A medical robot arm stands on a plate that floats above the lid of its control box. This part keeps the two apart at each corner of the plate.

- Gap from the lid's top to the plate's underside: 12.5 mm.
- One M5 screw per corner passes plate, spacer and lid (5.5 mm hole, 1.5 mm sheet) into a 12 mm post below.
- The screw clamps the stack with up to 3 kN; the arm adds less than 100 N.
- The plate's edge lies 21 mm from the screw's axis, and nothing may show beyond it.
- Saline may be spilled here and is wiped off.
- 20 a year.

The part is a strut in compression whose length must be the same at all four corners, or the plate is bent as it is screwed down. I turn it from 6061-T6 bar: drill, part off, then face to 12.5 mm.

The hole is 5.5 mm, the same as in the lid, so the screw finds its way through. The outside is 14 mm, a little more than the post below, which leaves a 4.25 mm wall. With the outer edges broken by 0.5 mm, each end face still has 109 mm², so 3 kN press with 28 MPa, about a tenth of what the alloy bears. It also stays well inside the plate's edge. Powder coating protects its outside from saline. The end faces are masked: a coat there is up to about 0.1 mm thick and uneven, so the four lengths would differ, and it would settle under the screw's force. The bare ends get a film of grease as the spacer is fitted, because saline that creeps into the seams can't be wiped off; the screw squeezes the film too thin to change the gap.

The part in CadQuery (millimetres):

```python
"""Spacer."""

import cadquery as cq

edge_break = 0.5
box_top = 120
sheet = 1.5
seal_squeezed = 1
lid_top = box_top - sheet - seal_squeezed
spacer_d = 14
plate_thick = 6
plate_top = 136
spacer_height = plate_top - plate_thick - lid_top
CLEARANCE = {2: 2.4, 2.5: 2.9, 3: 3.4, 4: 4.5, 5: 5.5}

spacer = (
    cq.Workplane("XY")
    .circle(spacer_d / 2)
    .extrude(spacer_height)
    .edges("%CIRCLE")
    .chamfer(edge_break)
    .faces(">Z")
    .workplane(origin=(0, 0, 0))
    .hole(CLEARANCE[5])
)

result = spacer
```
